- Parts a printer's 70 °C chamber from a cooler side bay.
- Datum: y from mid-depth (back positive), z from the frame's deck.
- Door-side and rear jambs: faces at y = ±638; M5 threads 21 mm outward of the chamber face, at z = 158, 588 and 1018. Top rail underside: z = 1146.
- On the deck: floor 1.5 mm thick; a motor plate 6 mm thick, 200 wide, in the middle; plates 20 mm thick beyond y = ±545.
- In the bay, an air-heater duct 140 wide, z = 468 to 1098, about y = -200. Its M5 screws: y = -282 and -118, z = 493, 783 and 1073.
- Fan 120 at (-200, 558), holes on 105 square; its screws also hold a wire finger guard on the chamber face. Warm air returns high in the duct; no finger may enter there.
- Cable grommets, 25 mm holes: (483, 21), (521, 21), (307, 658). M12 sensor: (60, 1008). Chain bracket, M5: (349, 550), (349, 576).
- 150 a year.

It carries little more than a fan, a duct and a cable bracket, so 1 mm DC01 is enough. It is laser-cut, bent twice and powder-coated.

The two legs, 33 mm deep, turn into the bay and lie on the jambs. The wall is 1274 mm over the legs, 2 mm less than the gap between the jambs: at the full 1276 mm, a powder coat of 0.08 mm on each leg would already make it 0.16 mm too wide, before any error in the bends or the frame. The screws draw the legs onto the jambs. Their screws sit 12 mm from the edge, and the bends stiffen the long upright edges.

The lower edge stands 2 mm above the deck, clear of the floor by 0.5 mm. Notches clear the motor plate and the corner plates by the same amount in height, so the wall stands free of them.

The fan draws through a 116 mm hole, 106 cm². Air returns through three fields of slots at z = 858, 948 and 1038. The slots are 48 x 5 mm, too narrow for a finger. The 54 of them open 127 cm², so the outlet is larger than the fan's bore.

All other holes are cut in the same pass.

The model, in CadQuery:

```python
"""Left liner."""

import cadquery as cq

T, THIN = 1.5, 1  # skin and liner sheet; every inside bend radius is one thickness
CLEAR = {3: 3.4, 4: 4.5, 5: 5.5, 6: 6.6}  # clearance holes, ISO 273 medium
CASTOR_H = 77
CASTOR_PAD = (80, 30, 15)
TUBE = 40
BASE_H = 80
FRAME_Y = 678
FRAME_TOP = 1358
BASE_Z = CASTOR_H + CASTOR_PAD[2]
DECK_Z = BASE_Z + BASE_H
INNER_Y = FRAME_Y - TUBE
LINER_SCREWS = (330, 760, 1190)
LINER_MARGIN = 12
LINER_GAP = 0.5
LINER_PLAY = 1  # between each leg and its jamb, for the coat, the bends and the frame
LIFT_Y = 590
FOOT_PLATE_W = 90
FOOT_PLATE_T = 20
MOTOR_PLATE_W = 200
MOTOR_PLATE_T = 6
CASE_FAN_BORE = 116
CASE_FAN_HOLES = 105
GRILLE_SLOT, GRILLE_PITCH, WING = (48, 5), (54, 10), 22
DUCT, DUCT_AT, DUCT_FAN_Z, DUCT_OUTLETS = (140, 630, 90), (-200, 955), 730, (1030, 1120, 1210)
CHAMBER_SENSOR_AT = (60, 1180)
SENSOR_HOLE = 12.5
LINER_HOLE = 25
TRUNK_LANES = (483, 521)
TRUNK_Z = 193
Z_CHAIN_HOLE = (307, 830)
Z_ANCHOR_SCREWS = ((349, 722), (349, 748))
BOTH = (-1, 1)


def four(a, b, u=0, v=0):
    """The corners of a rectangle a by b about (u, v)."""
    return [(u + i * a / 2, v + j * b / 2) for i in BOTH for j in BOTH]


def wall_points(points):
    """Points (y, z) on the chamber face of the wall, with z measured from the ground."""
    return cq.Workplane("YZ", origin=(0, 0, -DECK_Z)).pushPoints(points)


def grille(centres):
    """Fields of slots that no finger passes."""
    points = [
        (y + i * GRILLE_PITCH[0] / 2, z + k * GRILLE_PITCH[1])
        for y, z in centres
        for i in BOTH
        for k in range(-4, 5)
    ]
    return wall_points(points).slot2D(*GRILLE_SLOT).extrude(-THIN)


DUCT_SCREWS = [(s * (DUCT[0] + WING + 2) / 2, k * (DUCT[1] / 2 - 25)) for s in BOTH for k in (-1, 0, 1)]


def liner_holes(d, points):
    return wall_points(points).circle(d / 2).extrude(-THIN)


def liner(screw_x):
    """A chamber wall with its chamber face on x = 0 and legs toward -x, into the bay; it stands over the floor and the lift's plates."""
    leg = screw_x + LINER_MARGIN
    bottom, top = T + LINER_GAP, FRAME_TOP - TUBE - DECK_Z - LINER_GAP
    half = INNER_Y - LINER_PLAY
    low = (False, True, False)

    inside = (
        cq.Workplane("XY", origin=(-leg, 0, bottom))
        .box(leg - THIN, 2 * (half - THIN), top - bottom, centered=low)
        .edges("|Z and >X")
        .fillet(THIN)
    )
    body = (
        cq.Workplane("XY", origin=(-leg, 0, bottom))
        .box(leg, 2 * half, top - bottom, centered=low)
        .edges("|Z and >X")
        .fillet(2 * THIN)
        .cut(inside)
    )

    body = body.cut(
        cq.Workplane("XY", origin=(-leg, 0, 0)).box(leg, MOTOR_PLATE_W + 2, MOTOR_PLATE_T + LINER_GAP, centered=low)
    )
    foot_y = LIFT_Y - FOOT_PLATE_W / 2 - 1
    for s in BOTH:
        body = body.cut(
            cq.Workplane("XY", origin=(-leg, s * (foot_y + INNER_Y) / 2, 0))
            .box(leg, INNER_Y - foot_y, FOOT_PLATE_T + LINER_GAP, centered=low)
        )

    screws = (
        cq.Workplane("XZ", origin=(0, INNER_Y, -DECK_Z))
        .pushPoints([(-screw_x, z) for z in LINER_SCREWS])
        .circle(CLEAR[5] / 2)
        .extrude(2 * INNER_Y)
    )
    return body.cut(screws).cut(liner_holes(LINER_HOLE, [(y, TRUNK_Z) for y in TRUNK_LANES]))


y, z = DUCT_AT
result = (
    liner(TUBE / 2 + THIN)
    .cut(grille([(y, v) for v in DUCT_OUTLETS]))
    .cut(liner_holes(CASE_FAN_BORE, [(y, DUCT_FAN_Z)]))
    .cut(liner_holes(CLEAR[4], four(CASE_FAN_HOLES, CASE_FAN_HOLES, y, DUCT_FAN_Z)))
    .cut(liner_holes(CLEAR[5], [(y + u, z + v) for u, v in DUCT_SCREWS]))
    .cut(liner_holes(CLEAR[5], Z_ANCHOR_SCREWS))
    .cut(liner_holes(LINER_HOLE, [Z_CHAIN_HOLE]))
    .cut(liner_holes(SENSOR_HOLE, [CHAMBER_SENSOR_AT]))
)
```
